A pool robot drives and climbs on one endless track each side. The rear wheel is driven, and the track must turn the front wheel too.

- Axles 284 mm apart, fixed; nothing can be adjusted.
- Wheels 129.4 mm in diameter, each with 50 grooves. A groove is 2.4 deep, 4.5 wide at the rim and 2.8 at its floor.
- Across the track, from the robot's side wall: wheel rims from 15 to 54 mm, grooves only up to 45.8, a guard up to 13.
- Inside the loop a cover reaches 61 mm above and below the axle line. Outside, the hull arch is 77 mm from it. Under the arch, out to 24 mm from the side wall, two ribs of the chassis ledge come down to 72.5 mm above the axle line.
- Rated torque at the rear wheel 2.7 N m, at 27.5 rpm; peak torque 5.4 N m.
- Grip on wet tile, concrete and liner, in chlorinated water.
- It must go on and off by hand.
- 60,000 a year.

With fixed axles the track has to make its own tension, so it must stretch. TPU does that, and it wears well on concrete; it must be a polyether grade, since polyester TPU breaks down in water. It is moulded as an endless loop, which leaves no joint to fail.

The band is 3.5 mm thick and 44 mm wide. It bends about its middle, at radius 66.45, where 50 grooves give a pitch of 8.35 mm. The stretched loop is 985 mm long and carries 118 teeth at that pitch. I mould it 6.8 mm short, a stretch of 0.7 %. At a modulus of about 25 MPa, over 154 mm2, that gives 27 N.

Rated torque pulls 2.7 / 0.0665 = 41 N. Half of that comes off the slack run, which keeps about 7 N while the track is new. TPU that is held stretched relaxes, and once a quarter of the tension is gone, that run hangs loose. At peak torque it does so from the first day: 5.4 / 0.0665 = 81 N, and half of that is more than 27 N. Then only the teeth keep the front wheel in step. Whether they jump must be tried with a soaked track and the front wheel held, before the length is settled.

Teeth 2.2 mm high stop at 45.5 mm, just inside the ends of the grooves. Outside, 48 ribs 2.8 mm high grip the floor and slope away at the outer edge. They pass the arch by 6 mm, but the ribs of the chassis ledge by only 1.5 mm, so they can't grow taller.

CAD program (CadQuery, mm):

```python
"""Track."""

import math
import cadquery as cq

AXLE_Y = 142
WHEEL_R, TRACK_T, RIB_H = 64.7, 3.5, 2.8
PITCH_R = WHEEL_R + TRACK_T / 2  # the band bends about its middle, where wheel and stretched track both have a pitch of 8.35
TRACK_IN, TRACK_OUT, TRACK_RIBS = 14, 58, 48
TRACK_HALF = AXLE_Y - 1.7  # moulded 7 short, so that the wheels stretch it with 27 N
TRACK_TEETH = 118
TOOTH_H = 2.2
TOOTH_END = 45.5


def along_track(part):
    """The place that lies on the inner face, that part of the way round the track's pitch line from its +x end; its x points outward."""
    arc, run = math.pi * PITCH_R, 2 * TRACK_HALF
    s = (part * 2 * (arc + run) + arc / 2) % (2 * (arc + run))
    flip, s = divmod(s, arc + run)
    if s < arc:
        place = cq.Location((TRACK_HALF, 0, 0), (0, 0, math.degrees(s / PITCH_R) - 90))
    else:
        place = cq.Location((TRACK_HALF - s + arc, 0, 0), (0, 0, 90))
    return cq.Location((0, 0, 0), (0, 0, 180 * flip)) * place * cq.Location((WHEEL_R, 0, 0))


def slot(radius):
    return (
        cq.Workplane("XY", origin=(0, 0, TRACK_IN))
        .slot2D(2 * (TRACK_HALF + radius), 2 * radius)
        .extrude(TRACK_OUT - TRACK_IN)
    )


def make_track():
    band = slot(WHEEL_R + TRACK_T).cut(slot(WHEEL_R))
    top = TRACK_T + RIB_H
    rib_side = (
        cq.Workplane("XZ")
        .polyline([(0, TRACK_IN), (top - 0.01, TRACK_IN), (top - 0.01, TRACK_OUT - 7), (TRACK_T + 0.4, TRACK_OUT), (0, TRACK_OUT)])
        .close()
        .extrude(6, both=True)
    )
    rib = (
        cq.Workplane("XY", origin=(0, 0, TRACK_IN))
        .polyline([(TRACK_T - 1, -4.6), (top, -1.8), (top, 1.8), (TRACK_T - 1, 4.6)])
        .close()
        .extrude(TRACK_OUT - TRACK_IN)
        .intersect(rib_side)
        .solids()
        .val()
    )
    tooth = (
        cq.Workplane("XY", origin=(0, 0, TRACK_IN))
        .polyline([(0.5, -2), (-TOOTH_H, -1.1), (-TOOTH_H, 1.1), (0.5, 2)])
        .close()
        .extrude(TOOTH_END - TRACK_IN)
        .solids()
        .val()
    )
    ribs = [rib.moved(along_track((k + 0.5) / TRACK_RIBS)) for k in range(TRACK_RIBS)]
    teeth = [tooth.moved(along_track(k / TRACK_TEETH)) for k in range(TRACK_TEETH)]
    return band.union(cq.Workplane("XY").newObject(ribs + teeth))


result = make_track()
```
